- Props the lip of a bulldozer blade from behind, against the box that stiffens the blade.
- Datum: the corner where the lip's back face meets the box's underside, at right angles. A fillet weld runs along this corner.
- The lip is 19 mm thick and runs 225 mm down from the datum, at 57° to the ground. The box's underside runs 247 mm back to a heel rounded to about 31 mm.
- M20 nuts stand behind the lip, 160 mm down and 196 mm apart; a spanner must reach them.
- Load: six props share 265 kN, which acts at an edge 337 mm down from the datum.
- The bed passes close below.
- 68 a year.

Each prop gets 265 / 6 = 44 kN, well below its own foot, so it works as a short bracket that is deepest at the box. A right-angled triangle follows that bending. It runs 220 mm down the lip and about 233 mm along the box, and ends in a 15 mm nose at the toe, which gives the weld something to hold.

I cut it from 25 mm S355. I estimate about 120 MPa with the lip helping, which is still to be tested.

One prop stands midway between each two nuts. At 25 mm thick it leaves nearly 70 mm beside a nut for the spanner.

The lower edge rises toward the heel, so the prop doesn't drag on the bed that the blade has just cut. The inner outline is cut to the heel's curve.

The prop's square corner is cut off by 20 mm each way, to pass the weld between lip and box. A whole corner lands on that weld: a 7 mm fillet holds it about 3.5 mm off both plates. The cut leaves 213 mm along the box, where 44 kN × 337 mm bends the prop alone to about 77 MPa, still below the 120 MPa.

CAD program (CadQuery, mm):

```python
"""Lip gusset. Six of them take the whole push on one cutting edge at about 120 MPa.

Drawn in the machine's side view: x runs to the rear, y up from the ground. The brief's datum is start, at (-3247.2, 272.2).
"""

import math
import cadquery as cq


def polar(r, angle, centre=(0, 0)):
    return (centre[0] + r * math.cos(math.radians(angle)), centre[1] + r * math.sin(math.radians(angle)))


T10 = 9.53
T19 = 19.05
T25 = 25.4
LUG_REACH = 105
ARM_PIN = (-2935, 275)
HEEL_R = 22
BLADE_BACK = ARM_PIN[0] - LUG_REACH
BLADE_TOP = 1070
MOLD_CENTRE = (-4060, 800)
MOLD_R = 950
MOLD_TO = -33
MOLD_FOOT = 225
WELD_CUT = 20  # comes off the square corner each way, to pass the weld between lip and box

start = polar(MOLD_R + T19 + 0.1, MOLD_TO, MOLD_CENTRE)
heel = (BLADE_BACK, start[1] + (BLADE_BACK - start[0]) * math.tan(math.radians(MOLD_TO)))
top = (BLADE_BACK, BLADE_TOP)
toe, tail = polar(MOLD_FOOT - 5, MOLD_TO - 90, start), BLADE_BACK - 12
box = (
    cq.Workplane("XY")
    .polyline([polar(-20, MOLD_TO, start), heel, top])
    .close()
    .extrude(T25)
    .edges("|Z")
    .edges("<Y")
    .fillet(HEEL_R + T10)
)
cut = polar(WELD_CUT, MOLD_TO - 90, start)  # the cut runs from here into the box

result = (
    cq.Workplane("XY")
    .polyline([
        cut,
        toe,
        polar(15, MOLD_TO, toe),
        (tail, heel[1]),
        (tail, start[1]),
        polar(2 * WELD_CUT, MOLD_TO + 45, cut),
    ])
    .close()
    .extrude(T25)
    .cut(box)
)
```
